- Holds a copper cold cap in the mouth of a vacuum pump and carries its heat, a few watts, to the cooled body. The cap should stay within about 20 K of the body.
- Datum: the pump's vertical axis and the inlet face.
- The cap hangs on the axis. Its flat top, about 30 across, lies 12.2 below the face; its side widens to 75 across, 78 below.
- Body: a welded steel seat, 25 wide and 12 thick, with an M6 thread. Its centre is 81.6 from the axis and 58.8 below the face, and it leans 30° toward the axis.
- A socket must reach the bolt straight through the 150 bore.
- Rib and cap go in and out together through that bore.
- A cover's spigot reaches 4 below the face.
- Oil vapour, vacuum; 400 a year.

Heat sets the section. The path from cap to bolt is about 100 mm, so a copper strip 24 x 5 costs 0.1 / (390 × 0.00012) = 2.1 K for each watt. For each watt the steel seat adds 0.008 / (50 × 0.0003) = 0.5 K from bolt to wall, and its weld and the dry bolted joint, in vacuum, perhaps 1 K more. At some 3.6 K for each watt in all, 5 W cost 18 K, so a few watts stay inside 20 K.

The strip is laser cut and bent twice. A flat end lies on the cap's top, reaching 12 past the axis for a broad brazed joint. Its upper face is 7.2 below the inlet face, clear of the spigot.

A 60° bend then sends the leg down and outward, parallel to the bolt's line and 19.5 mm from it, so a socket passes beside it. A 90° bend turns the foot up flat onto the seat, where a 6.6 hole takes the M6 bolt. Both bends have a 5 mm inside radius, equal to the thickness.

Cap and rib together span about 125 mm, so they pass the 150 bore. Nickel plating protects the copper.

CAD program (build123d, mm):

```python
"""Rib. The origin lies on the pump's axis, in the middle of the flat end's thickness, 9.75 below the inlet face; z points up, and the seat lies toward -x.

Names that end in _Z are heights over the floor that the pump stands on; the inlet face is at 464.
"""

from math import acos, radians, sin, sqrt, tan
from build123d import *

BOILER_D = 159
BULGE_D = 216
BULGE_Z = 305
SHELL_T = 2.5
WAIST_R = 135
SHOULDER_R = 385
WAIST_ANGLE = acos(1 - (BULGE_D - BOILER_D) / (4 * WAIST_R))
WAIST_Z = BULGE_Z - 2 * WAIST_R * sin(WAIST_ANGLE)
JET_T = 1.5
M6_CLEAR = 6.6
COLD_Z = 386
COLD_H = 65
RIB_W, RIB_T, RIB_LAP, RIB_FOOT, RIB_BEND = 24, 5, 12, 22, 5
BOSS_L = 14.5
BOSS_W = 25
BOSS_T = 12
BOSS_EDGE = 6.5
BOSS_Z = 404
BOSS_TILT = 30
RIB_Z = COLD_Z + COLD_H + (JET_T + RIB_T) / 2


def bulge_r(z, off):
    """Radius, at height z, of the surface that lies off outside the bulge."""
    if z >= BULGE_Z:
        return BULGE_D / 2 - SHOULDER_R + sqrt((SHOULDER_R + off) ** 2 - (z - BULGE_Z) ** 2)
    if BULGE_Z - z < (WAIST_R + off) * sin(WAIST_ANGLE):
        return BULGE_D / 2 - WAIST_R + sqrt((WAIST_R + off) ** 2 - (z - BULGE_Z) ** 2)
    return BOILER_D / 2 + WAIST_R - sqrt((WAIST_R - off) ** 2 - max(z - WAIST_Z, 0) ** 2)


BOSS_X = sqrt(bulge_r(BOSS_Z, -SHELL_T - 0.05) ** 2 - (BOSS_W / 2) ** 2)
BOSS_SEAT = Pos(-BOSS_X, 0, BOSS_Z) * Rot(0, BOSS_TILT, 0) * Pos(BOSS_L - BOSS_EDGE, 0, BOSS_T / 2)


def wall_line(points, radius, zero=0):
    return FilletPolyline([(r, z - zero) for r, z in points], radius=radius, mode=Mode.PRIVATE).wire()


def wall(line, thickness, plane=Plane.XZ):
    with BuildSketch(plane) as section:
        trace(line, thickness)
    return section.sketch


RIB_KNEE, RIB_TOE = [(BOSS_SEAT * Pos(x, 0, RIB_T / 2)).position for x in (RIB_FOOT, -BOSS_EDGE)]
RIB_LINE = wall_line([(RIB_LAP, RIB_Z), (RIB_KNEE.X + (RIB_Z - RIB_KNEE.Z) * tan(radians(BOSS_TILT)), RIB_Z),
                      (RIB_KNEE.X, RIB_KNEE.Z), (RIB_TOE.X, RIB_TOE.Z)], RIB_BEND + RIB_T / 2, RIB_Z)

with BuildPart() as rib:
    extrude(wall(RIB_LINE, RIB_T), RIB_W / 2, both=True)
    with Locations(Pos(0, 0, -RIB_Z) * BOSS_SEAT):
        Hole(M6_CLEAR / 2)

result = rib.part
```
